- Keeps rain and spray mist out of the joint between a drone's plastic body and its removable top cover.
- The two edges face each other across a 1 mm gap, set by hard stops. The cover's rim is about 2 mm wide, the body's edge at least 2.2 mm.
- Joint line, from the centre: six faces 72 mm wide at 156 mm, every 60°; nose and tail ends 60 mm wide at 160 mm; the other four gaps come in to a corner at 143 mm.
- Behind each of the six faces stands a 7 mm post, centred at 148 mm.
- Only six M3 screws close the cover, so the seal must be soft.
- 2,000 a year, plus spares: the cover is opened for service.

A long joint closed by six small screws needs a seal that yields easily. Closed-cell foam does, and doesn't soak up water. The sheet is 1.5 mm thick and is squeezed to 1 mm, by a third, which takes up some warp in both mouldings.

The ring is cut in one piece on a steel-rule die, so there is no butt joint to leak and the tool is cheap.

Its outer edge lies 0.2 mm inside the joint line, flush with the cover's drafted rim. The band is 4 mm wide, about twice the rim it seals, and still covers the joint if it is laid a little off. It can't be much wider: its inner edge stands at 151.8 mm, and the posts reach out to 151.5 mm.

The part in OpenSCAD (millimetres):

```openscad
// Canopy gasket.

$fn = 96;

ARMS = [0:5];
ARM_STEP = 60;
BODY_FACE = 156;
BODY_FACE_HALF = 36;
BODY_NOTCH = 143;
BODY_END = 160;
BODY_END_HALF = 30;
GASKET_T = 1.5;
GASKET_W = 4;
GASKET_INSET = 0.2;
eps = 0.01;

// A point turned about z.
function spun(point, degrees) =
    let (c = cos(degrees), s = sin(degrees))
    [point[0] * c - point[1] * s, point[0] * s + point[1] * c];

END_SECTORS = [1, 4];  // tail and nose; a sector follows the arm of its number

// The body's outline from one arm's face to the next, in the first arm's frame.
function sector_rim(k) =
    let (middle = k == END_SECTORS[0] || k == END_SECTORS[1]
        ? [[BODY_END, -BODY_END_HALF], [BODY_END, BODY_END_HALF]]
        : [[BODY_NOTCH, 0]])
    [
        [BODY_FACE, BODY_FACE_HALF],
        for (p = middle) spun(p, ARM_STEP / 2),
        spun([BODY_FACE, -BODY_FACE_HALF], ARM_STEP)
    ];

BODY_OUTLINE = [for (k = ARMS) for (p = sector_rim(k)) spun(p, ARM_STEP * k)];

// The body's outline with each side moved inward.
module inset(by) {
    offset(delta = -by) polygon(BODY_OUTLINE);
}

module gasket() {
    difference() {
        linear_extrude(GASKET_T) inset(GASKET_INSET);
        translate([0, 0, -eps])
            linear_extrude(GASKET_T + 2 * eps) inset(GASKET_INSET + GASKET_W);
    }
}

gasket();
```
